A rear caster has to be carried behind the end of a rocker beam on an indoor robot. This part links the two. Take the caster's swivel axis as datum; forward is positive.

The beam's flat top is 30 mm wide, begins at +64 mm, and has M6 threads on its middle line at +74 and +128 mm. The caster's mounting face lies level with that top. Its plate is 60 × 60 × 2 mm, with four 5.5 mm holes on a 46 mm square; M5 × 8 screws go in from below. The caster wheel trails by 20 mm and pushes up with 300 N at worst, shock included.

From +85 mm forward, a drive wheel turns 24 mm outboard of the middle line.

Floors are mopped, so expect damp. We build 600 a year.

Since both mounting faces are level, a flat plate will do, with no bend and no weld. It is laser-cut from 6 mm S355, tapped in a jig and zinc-plated.

Six millimetres gives the M5 screws thread over all of the length that passes the caster's plate, so no nuts are needed on top. The weakest section is at the rear M6 hole, 94 mm from the trailing wheel: 300 × 94 / ((36 − 6.6) × 6² / 6) = 160 N/mm², under half of yield.

The pad is 64 mm square, 2 mm wider than the caster's plate all round. It tapers to a 36 mm stem before the drive wheel begins, which leaves 6 mm beside that wheel. The stem runs on to +138 mm, past the front screw; levering about that end, the rear screw holds 300 × 158 / 64 = 740 N.

The model, in CadQuery:

```python
"""Caster arm. +x is forward; the origin is 168 mm ahead of the caster's swivel axis, on the arm's underside."""

import cadquery as cq

CLEAR = {3: 3.4, 4: 4.5, 5: 5.5, 6: 6.6, 8: 9}
REAR_CASTER_X = -168
CASTER_HOLES = 46
MOUNT_W = 64
CASTER_ARM_T, CASTER_ARM_W, CASTER_ARM_FRONT, CASTER_ARM_SCREWS = 6, 36, -30, [(-94, 0), (-40, 0)]


def corners(x, y, about=(0, 0)):
    return [(about[0] + i * x, about[1] + j * y) for i, j in ((1, 1), (-1, 1), (-1, -1), (1, -1))]


CASTER_PATTERN = corners(CASTER_HOLES / 2, CASTER_HOLES / 2)


def plate(outline, thick, *drilled):
    """A laser-cut plate with its drilled holes, by diameter."""
    cut = outline.extrude(thick).edges("|Z").fillet(6)
    for table in drilled:
        for d, points in table.items():
            cut = cut.faces(">Z").workplane(origin=(0, 0, 0)).pushPoints(points).hole(d)
    return cut


CASTER_ARM_TAPPED = {5: [(REAR_CASTER_X + x, y) for x, y in CASTER_PATTERN]}


def caster_arm_outline():
    pad, stem = MOUNT_W / 2, CASTER_ARM_W / 2
    half = [(CASTER_ARM_FRONT, stem), (CASTER_ARM_SCREWS[0][0], stem), (REAR_CASTER_X + pad, pad), (REAR_CASTER_X - pad, pad)]
    return cq.Workplane("XY").polyline(half + [(x, -y) for x, y in reversed(half)]).close()


result = plate(caster_arm_outline(), CASTER_ARM_T, {CLEAR[6]: CASTER_ARM_SCREWS}, CASTER_ARM_TAPPED)
```
